A short shaft is wanted between a mitre gear and the reducer that tilts a robot's wrist. Distances run along its axis from the point where the mitre gears' axes cross.

- Mitre gear with its shim: bore 25 mm, from 24 to 40 mm, key 5 × 5 × 12 mm, pressed on.
- Ball bearing 40 × 68 × 15 mm, from 40 to 55 mm. It is the only one on this part.
- Reducer input: bore 14 mm with a keyway for the same key, open at 62 mm and closed at 90 mm. It runs on two bearings of its own and can carry this end.
- Between bearing and input, a bore of 60 mm is free from 55 to 59 mm, and one of 37 mm from there on.
- Torque up to 18 N m, both ways, at up to 1,800 rpm, in grease.

The reducer's input already has two bearings, so the shaft needs only one of its own, right behind the mitre gear where the tooth load acts. The far end is a plain stub that slides into the input.

From the gear outward, the steps are 25.02 mm for a press fit in the gear, 40.01 mm for the bearing, a 46 mm collar 3 mm wide that the bearing is pressed against, and 13.98 mm for the stub. The collar is smaller than the bearing's inner ring, so it doesn't rub on the shield. The stub ends at 88 mm, 2 mm short of the closed bore, so it can't push the input along.

The stub is the weakest place. With its 3 mm keyway about 11 mm of round section is left, and 18 N m makes 69 MPa of shear. Turned 42CrMo4 has ample margin. Both keyways are milled and the seats ground.

The part in CadQuery (millimetres):

```python
"""Crown shaft. From the pitch mitre gear into the pitch reducer, whose input carries this end on its own two bearings."""

import cadquery as cq

SLIP = 0.04
TIGHT = 0.02  # a press fit, on the shaft
LEAD = 0.5  # lead-in chamfer

KEY_5 = (5, 5, 12, 3)
B6008 = (40, 68, 15)
BIG_MITRE = (2, 30, 25, 24, 40, 46)  # module, teeth, bore, front and shoulder from the apex, hub
COLLAR_D = 45
CROWN_STUB, CROWN_END, CROWN_KEY = 14, 88, 76


def keyway(d, z, key):
    """The slot for a key in a shaft of diameter d: on its +x side, at z."""
    plane = cq.Plane(origin=(d / 2 + 1, 0, z), xDir=(0, 0, 1), normal=(1, 0, 0))
    return cq.Workplane(plane).slot2D(key[2], key[0]).extrude(-(key[3] + 1))


BIG_KEY = sum(BIG_MITRE[3:5]) / 2

front, shoulder = BIG_MITRE[3:5]
seat = shoulder + B6008[2]

gear_r = (BIG_MITRE[2] + TIGHT) / 2
bearing_r = (B6008[0] + TIGHT / 2) / 2
collar_r = (COLLAR_D + 1) / 2
stub_r = (CROWN_STUB - SLIP / 2) / 2

shaft = (
    cq.Workplane("XZ")
    .polyline([
        (0, front),
        (gear_r - LEAD, front),
        (gear_r, front + LEAD),
        (gear_r, shoulder),
        (bearing_r - LEAD, shoulder),
        (bearing_r, shoulder + LEAD),
        (bearing_r, seat),
        (collar_r - LEAD, seat),
        (collar_r, seat + LEAD),
        (collar_r, seat + 3 - LEAD),
        (collar_r - LEAD, seat + 3),
        (stub_r, seat + 3),
        (stub_r, CROWN_END - LEAD),
        (stub_r - LEAD, CROWN_END),
        (0, CROWN_END),
    ])
    .close()
    .revolve(360, (0, 0), (0, 1))
    .cut(keyway(BIG_MITRE[2], BIG_KEY, KEY_5))
    .cut(keyway(CROWN_STUB, CROWN_KEY, KEY_5))
)

result = shaft
```
